An aileron is cut out of a thin-skinned drone wing. One part must close the wing ahead of it, carry its hinge and hold its servo. Measure along the hinge line from the aileron's inner end, and forward from that line.
- Aileron: 434.7 mm long, nose 2.1 mm ahead of the line, travel ±20°. Its hinge notches, 8.8 mm wide, lie at 80, 200 and 320.
- Hinge wire 1.5 mm, in brass bushes 2 mm outside and 6 mm long. A 3 mm guide tube brings it to 4.5 mm inboard of the aileron.
- Wing thickness at the hinge: 14 mm at the inner end, 12 at the outer.
- Servo 35 x 30 x 10 mm, its hub at 110, 60 ahead and 4.4 below, under a screwed cover of 54 x 51 mm.
- A 16 mm spar passes 92 mm ahead at the inner end, 68 at the outer.
- Loads: 45 N in the pushrod with the servo stalled, 6 N of air load.
- Annual need: 60.

The servo pushes on the aileron and the hinge pushes back. If both sit in one piece, the 45 N closes inside it and the thin skins never feel it. That decides the layout: a channel with the servo's bay grown onto it, printed in PA12 because no mould or cutter would make it in one.

The channel's web is 2.2 mm and stands 1.3 mm clear of the aileron's nose. Flanges 1 mm thick, 6.6 mm wide with the web, bond to both skins, and 4 mm cheeks close the wing's cut ends. Three knuckles, 8 mm wide, enter the notches with 0.4 mm each side. They are bored 2.2 mm, so that the bushes can be bonded in line on the wire.

Two 1.6 mm webs tie the bay to the channel. The servo has 0.3 mm of play, and four posts take the cover's tapping screws. The spar passes the bay with 2.7 mm to spare at the nearest post.

The piece is some 450 mm long, so it lies turned by 46°, from corner to corner of the printer.

The part in CadQuery (millimetres):

```python
"""Left hinge frame.

x runs outboard from the inner end of the wing's outer panel, y aft and z up; the hinge line begins at the aileron's inner end, (214, 87, -0.9).
Last of all the piece is turned by -46 degrees about z, as it lies in the printer.
"""

import math
import cadquery as cq

WING_NOSE = -80
INCIDENCE = 1.5
WEB_T = 1.6
SMALL_PILOT = 1.7
SPAR_Y = -5
TRAILING_T = 1.1
TIP_X = 660
OUTER_Z = -5
CAMBER = 0.22
WING_WALL = 0.7
OUTER_WING = ((WING_NOSE, 148, 31), (-77, 103, 23))  # nose, tail and thickness at the root and at the tip
GROWTH = 3  # a wing's skins are fast to the spars at their root only; over 45 K their ribs slide so far at most
OUTER_SPAR_D = 16
OUTER_SPAR_X = (-110, 680)
OUTER_SPAR_Z = -1.8
BOND, FIT = 0.1, 0.3  # play across a bonded or plugged seat: machined, and printed or cut by laser
RIB_FLANGE = (10, 1)
RIB_END = 0.97
AILERON_ENDS, AILERON_HINGE_Y = (214, 648), (87, 63)
KNUCKLES, SERVO_X, WIRE_LEAD = (80, 200, 320), 110, 213.5
WIRE_GUIDE_D, GUIDE_SEAT, PRINT_TURN = 3, 9, -46  # a tube leads its wire in from the panel joint; it lies askew in the printer
FRAME_WEB_T, FRAME_END_T = 2.2, 4  # the channel on which it hangs
HINGE_D, HINGE_PLAY, HINGE_DEPTH = 1.5, 0.3, 2.6
HINGE_TAIL, KNUCKLE_R, KNUCKLE_W = 7, 2.0, 8
HINGE_SEAT = 2.2
FLAP_NOSE = 2.1
FLAP_GAP = 1.3
FLAP_END_GAP = 0.8
SERVO_H, SERVO_L, SERVO_T = 30, 35, 10
SERVO_SHAFT_Y, SERVO_HUB = 9, 4
LINK_L = 60
SERVO_COVER = (-43, 11, -17, 34)
SERVO_COVER_SUNK = 1.4
SERVO_COVER_HOLES = [(x, y) for x in (SERVO_COVER[0] + 4, SERVO_COVER[1] - 4) for y in (SERVO_COVER[2] + 4, SERVO_COVER[3] - 4)]


def box(x0, x1, y0, y1, z0, z1):
    return cq.Workplane("XY", origin=(x0, y0, z0)).box(x1 - x0, y1 - y0, z1 - z0, centered=False)


def across(d, x0, x1, y=0, z=0):
    return cq.Workplane("YZ", origin=(x0, y, z)).circle(d / 2).extrude(x1 - x0)


def cover_posts(d, z0, z1):
    return cq.Workplane("XY", origin=(0, 0, z0)).pushPoints(SERVO_COVER_HOLES).circle(d / 2).extrude(z1 - z0)


def steps(a, b, count):
    return [a + (b - a) * k / count for k in range(count + 1)]


def half_thickness(u):
    """Of a four-digit NACA section that is 1 thick, at the share u of its chord."""
    return 5 * (0.2969 * u ** 0.5 - 0.126 * u - 0.3516 * u ** 2 + 0.2843 * u ** 3 - 0.1036 * u ** 4)


def chord_z(y):
    return OUTER_Z - (y - WING_NOSE) * math.tan(math.radians(INCIDENCE))


def foil_row(x):
    """The wing's nose, tail and thickness at a station."""
    return [a + (b - a) * x / TIP_X for a, b in zip(*OUTER_WING)]


def foil_point(x, y, side):
    """A point of the upper (1) or lower (-1) skin."""
    nose, tail, thick = foil_row(x)
    u = (y - nose) / (tail - nose)
    camber = CAMBER * (thick - 2 * WING_WALL)
    half = thick * half_thickness(u) + TRAILING_T / 2 * u
    return cq.Vector(x, y, chord_z(y) + 4 * camber * u * (1 - u) + side * half)


def core_point(x, turn):
    """The inside of a moulded wing, with z from its chord; turn runs from the lower trailing edge (-1) round the nose to the upper (1)."""
    nose, tail, thick = foil_row(x)
    u, nose, thick = 1 - math.cos(turn * math.pi / 2), nose + WING_WALL, thick - 2 * WING_WALL
    return cq.Vector(x, nose + u * (tail - nose), thick * (4 * CAMBER * u * (1 - u) + math.copysign(half_thickness(u), turn)))


def wing_point(x, turn, depth, step=0.001):
    """The point of a section, square to x, that lies so deep under the skin."""
    lengthwise = core_point(x + step, turn) - core_point(x - step, turn)
    normal = lengthwise.cross(core_point(x, turn + step) - core_point(x, turn - step)).normalized()
    flat = cq.Vector(0, normal.y, normal.z)
    point = core_point(x, turn) - flat * ((depth - WING_WALL) / flat.dot(flat))
    return point + cq.Vector(0, 0, chord_z(point.y))


def wing_body(depth, end):
    """What lies so deep under a moulded wing's skin, short of the thin trailing edge."""
    sections = []
    for x in (0, TIP_X):
        points = [wing_point(x, turn, depth) for turn in steps(-end, end, 32)]
        skin = cq.Edge.makeSpline(points, parameters=list(range(len(points))))
        sections.append(cq.Wire.assembleEdges([skin, cq.Edge.makeLine(points[-1], points[0])]))
    return cq.Solid.makeLoft(sections)


def hinge():
    """The hinge's frame (x along the wire, y aft and parallel to the servo's cover), the flap's length, and the servo's place in that frame."""
    start, end = [foil_point(x, y, 1) - cq.Vector(0, 0, HINGE_DEPTH) for x, y in zip(AILERON_ENDS, AILERON_HINGE_Y)]
    wire = (end - start).normalized()
    middle = start + wire * (SERVO_X + (SERVO_COVER[0] + SERVO_COVER[1]) / 2)

    def skin(dy):
        return foil_point(middle.x, middle.y - LINK_L + (SERVO_COVER[2] + SERVO_COVER[3]) / 2 + dy, -1)

    frame = cq.Plane(origin=start, xDir=wire, normal=wire.cross(skin(20) - skin(-20)))
    z = frame.toLocalCoords(skin(0)).z + SERVO_COVER_SUNK + SERVO_T / 2
    return cq.Location(frame), (end - start).Length, cq.Vector(SERVO_X, -math.sqrt(LINK_L ** 2 - z ** 2), z)


def servo_bay():
    """What stays solid round the servo."""
    x0, x1, y0, y1 = SERVO_COVER
    floor = -SERVO_T / 2
    bay = (
        box(x0 - 2, x1 + 2, y0 - 2, y1 + 2, -20, floor + 1.2)
        .union(box(-SERVO_HUB - SERVO_H - 1.3, SERVO_HUB + 1.3, -SERVO_SHAFT_Y - 5.3, SERVO_L - SERVO_SHAFT_Y + 5.3, -20, -floor + 1.6))
        .union(cover_posts(6, -20, floor + 8))
    )
    for x, y in SERVO_COVER_HOLES:
        if y > 0:
            bay = bay.union(box(x - WEB_T / 2, x + WEB_T / 2, y, LINK_L, -30, 30))
    return bay


def servo_pocket():
    x0, x1, y0, y1 = SERVO_COVER
    floor = -SERVO_T / 2
    return (
        box(x0 - 0.3, x1 + 0.3, y0 - 0.3, y1 + 0.3, floor - 10, floor)
        .edges("|Z").fillet(4.3)
        .union(box(-SERVO_HUB - SERVO_H - FIT / 2, FIT / 2 - SERVO_HUB, -SERVO_SHAFT_Y - FIT / 2, SERVO_L - SERVO_SHAFT_Y + FIT / 2,
                   floor, -floor))
        .union(box(-14.2, -11.8, -SERVO_SHAFT_Y - 4.2, SERVO_L - SERVO_SHAFT_Y + 4.2, floor, -floor))
        .union(box(-SERVO_HUB, SERVO_HUB, -8.5, 8.5, floor, -floor + 0.4))
        .union(across(5, -SERVO_HUB - SERVO_H - 4, -SERVO_HUB - SERVO_H, 8, 0.5))
        .union(cover_posts(SMALL_PILOT, floor, floor + 6.6))
    )


def flap_room(length):
    """The flap's room between the knuckles."""
    front = -FLAP_NOSE - FLAP_GAP
    room = box(-FLAP_END_GAP, length + FLAP_END_GAP, front, 200, -40, 40)
    for x in KNUCKLES:
        x0, x1 = x - KNUCKLE_W / 2, x + KNUCKLE_W / 2
        knuckle = across(2 * KNUCKLE_R, x0, x1).union(box(x0, x1, front - 1, -0.6, -KNUCKLE_R + 0.2, KNUCKLE_R - 0.2))
        room = room.cut(knuckle)
    return room


def wire_bore(length):
    wire_length = math.floor(WIRE_LEAD + length + HINGE_TAIL)
    bore = across(HINGE_D + FIT, -WIRE_LEAD - 5, wire_length - WIRE_LEAD + HINGE_PLAY)
    for x in KNUCKLES:
        bore = bore.union(across(HINGE_SEAT, x - KNUCKLE_W, x + KNUCKLE_W))
    return bore


def guide_groove(x0, x1):
    """The wire guide's seat: it is open on top, where the upper skin closes it."""
    width = WIRE_GUIDE_D + FIT
    return cq.Workplane("YZ", origin=(x0, 0, 0)).center(0, width / 2).slot2D(2 * width, width, 90).extrude(x1 - x0)


def outer_spar_hole():
    return across(OUTER_SPAR_D + FIT, OUTER_SPAR_X[0] - 5, OUTER_SPAR_X[1] + GROWTH, SPAR_Y, OUTER_SPAR_Z)


def make_left_hinge_frame():
    """The channel that closes the wing ahead of the aileron, with its knuckles and the servo's bay."""
    at, length, servo = hinge()
    ends = -FLAP_END_GAP - FRAME_END_T, length + FLAP_END_GAP + FRAME_END_T
    seat = WING_WALL + BOND / 2

    # the piece is built in the hinge's frame, between the wing's skins
    inside = cq.Workplane(obj=wing_body(seat, RIB_END).moved(at.inverse))
    core = cq.Workplane(obj=wing_body(seat + RIB_FLANGE[1], 0.9).moved(at.inverse))
    piece = (
        box(*ends, -RIB_FLANGE[0], 0, -40, 40)
        .cut(core)
        .union(box(*ends, -FLAP_NOSE - FLAP_GAP - FRAME_WEB_T, 200, -40, 40))
        .union(across(6, -GUIDE_SEAT, 0))
        .union(across(6, length, length + HINGE_TAIL + 3))
        .union(servo_bay().translate(servo))
        .intersect(inside)
        .cut(flap_room(length))
        .cut(wire_bore(length))
        .cut(servo_pocket().translate(servo))
        .cut(guide_groove(-2 * GUIDE_SEAT, -GUIDE_SEAT / 2))
    )

    # into the wing, and then as it lies in the printer, from corner to corner
    return (
        cq.Workplane(obj=piece.val().moved(at))
        .cut(outer_spar_hole())
        .rotate((0, 0, 0), (0, 0, 1), PRINT_TURN)
    )


result = make_left_hinge_frame()
```
